A 20 mm air piston is split across its axis so that its rings can be fitted; this is the half facing the rod. Zero is the joint face, with plus toward the rod.

- Rod: 5.96 mm stub, with a 10 mm shoulder that bears on this half at +3.3 mm. The clamping force is 2.5 kN.
- Other half: a 9.9 mm hub meets the joint face; its body starts at -2.1 mm.
- Ring magnet 10 x 15 x 2 on that hub, which must carry no clamping force.
- Guide ring, 17 mm bore, 20 mm outside, 2.5 mm wide, against the other half's body, with 0.1 mm of side play.
- O-ring 6 x 1 on the stub at the joint.
- Elastic washer on the rod side, seated at +1.9 mm: 13 mm bore, 0.7 mm rim, then a 14.8 mm recess. It has to hold by itself.
- 10 bar, blows of 1,150 N.
- 5,000 a year.

To keep the piston short, this half is a cup. Its thin rim, 15.2 mm inside and 17 mm outside, reaches 2 mm back over the magnet and carries the guide ring on its outside. Magnet and guide ring thus share the same length. The rim stops 0.1 mm short of the other half, so the clamping force goes through the hub alone.

The land is 19.5 mm in diameter. With the guide ring's small play it stays 0.2 mm clear of the bore, so aluminium never rubs there.

On the rod side a 13 mm neck, 0.8 mm wide, takes the washer's rim. A 14.4 mm lip keeps it on, and the washer snaps over it. If the washer is overloaded, this lip lands on the cylinder's cap.

A 1 mm chamfer at the joint forms half of the O-ring's groove. The part is turned from 6061 bar in two chuckings and tumbled.

CAD program (build123d, mm):

```python
"""Front half piston. A cup round the magnet, with the guide ring's seat on its rim."""

from build123d import *

BORE = 20
LEAD_IN, SMALL_LEAD_IN = 0.4, 0.2
EDGE = 0.3
M6 = (6, 1, 5)
STUB_D = M6[0]
PISTON_D = 19.5  # the lands stay clear of the bore
ORING_VEE = 1  # the halves' chamfers make its groove
GUIDE_RING = (17, BORE, 2.5)  # bore, outside, width
MAGNET = (10, 15, 2)  # bore, outside, width: it lies under the guide ring
MAGNET_HUB_D, MAGNET_POCKET_D = MAGNET[0] - 0.1, MAGNET[1] + 0.2
FRONT_LAND = 1.4
NECK_D, NECK_W = 13, 0.8  # takes the cushion's inner rim
LIP_D, LIP_W = 14.4, 0.6  # its face lands on the cap if the cushion is overloaded
RING_SEAT_Z = GUIDE_RING[2] - MAGNET[2]
FRONT_FACE_Z = RING_SEAT_Z + FRONT_LAND
UP = (Align.CENTER, Align.CENTER, Align.MIN)
DOWN = (Align.CENTER, Align.CENTER, Align.MAX)


def rims(part, d, *heights):
    """The round edges of that diameter at those heights."""
    rounds = part.edges().filter_by(GeomType.CIRCLE)
    return [e for e in rounds if abs(2 * e.radius - d) < 1e-3 and any(abs(e.arc_center.Z - z) < 1e-3 for z in heights)]


def ring(inner, outer, z, width):
    """The section of a ring or groove about Z, to be revolved."""
    with BuildSketch(Plane.XZ) as section:
        with Locations((inner / 2, z)):
            Rectangle((outer - inner) / 2, width, align=Align.MIN)
    return section.sketch


def chamfered_hole(d, depth, lead_in=LEAD_IN):
    Hole(d / 2, depth)
    Cone(d / 2, d / 2 + lead_in, lead_in, align=DOWN, mode=Mode.SUBTRACT)


def piston_blank(start, face):
    """The body from z = start to the cushion's face, and the cushion's hub; the joint face lies on z = 0."""
    top = face + NECK_W + LIP_W
    with BuildPart() as blank:
        Cylinder(MAGNET_HUB_D / 2, top, align=UP)
        with Locations((0, 0, start)):
            Cylinder(PISTON_D / 2, face - start, align=UP)
        with Locations((0, 0, face)):
            Cylinder(NECK_D / 2, NECK_W, align=UP)
        with Locations((0, 0, top)):
            Cylinder(LIP_D / 2, LIP_W, align=DOWN)
            chamfered_hole(STUB_D, top)
        chamfer(rims(blank.part, PISTON_D, face), EDGE)
        chamfer(rims(blank.part, LIP_D, top), SMALL_LEAD_IN)
        chamfer(rims(blank.part, STUB_D, 0), ORING_VEE)
    return blank.part


with BuildPart() as half:
    add(piston_blank(0, FRONT_FACE_Z))
    revolve(ring(MAGNET_POCKET_D, GUIDE_RING[0], -MAGNET[2], MAGNET[2]), Axis.Z)
    revolve(ring(GUIDE_RING[0], BORE, -MAGNET[2], GUIDE_RING[2]), Axis.Z, mode=Mode.SUBTRACT)

result = half.part
```
